- Fastens a fibre-optic cord to its plug: it clamps the yarn, and then the jacket, on a brass tube.
- x = 0 is the back face of the plug's cap, where this part starts.
- Brass tube: knurled, 2.8 mm across to x = 4.0; then a spout 2.2 mm across to x = 7.5.
- The yarn lies on the knurl and needs 0.2 mm all round before crimping.
- The jacket, 2.85 × 1.9 mm, is 3.06 mm across once pushed on the spout, with 0.43 mm of wall. It should lose about 30 % of that wall.
- The part waits on the cord and slides forward over the jacket.
- Shrink tubing of 4.8 mm bore goes over it afterwards.
- Pull 50 N; 400,000 a year.

One crimped diameter serves both jobs, so a plain piece of tube is enough. Closed to 2.8 mm, it beds the yarn in the knurl. Over the 2.2 mm spout the same bore leaves the jacket 0.30 mm of its 0.43 mm wall, which is the squeeze asked for.

Before crimping the tube is 3.8 mm outside and 3.2 mm inside. That passes over the stretched jacket with 0.07 mm to spare all round and leaves the yarn its 0.2 mm. It is 7.5 mm long, to cover knurl and spout. Crimped, it measures 3.47 mm outside, and the shrink tubing passes over it easily.

Aluminium 3003-H14 is ductile enough to close by 0.4 mm without splitting. The pieces are sawn from drawn tube and tumbled, so that no burr cuts the yarn.

CAD program (OpenSCAD, mm):

```openscad
// LC crimp sleeve. Crimped, it beds the yarn in the anchor tube's knurl and squeezes the jacket on its spout.
//
// Here x = 0 is the nose of the plug's housing; the back face of the cap, where the sleeve starts, is at x = 20.

$fn = 96;

lc_cap_end = 20;
anchor_d = 2.8;
anchor = [14, 24];
lc_spout = [anchor[1], 27.5];
lc_sleeve_open = [3.8, 3.2];  // outside and bore before crimping
lc_sleeve = [lc_cap_end, lc_spout[1]];

// Outside diameter of a sleeve that is closed to this bore.
function crimped(open_size, bore) =
    sqrt(pow(open_size[0], 2) - pow(open_size[1], 2) + pow(bore, 2));

bore = anchor_d;
span = lc_sleeve;
d = crimped(lc_sleeve_open, bore);

translate([span[0], 0, 0])
    rotate([90, 0, 90])
        linear_extrude(height = span[1] - span[0])
            difference() {
                circle(d = d);
                circle(d = bore);
            }
```
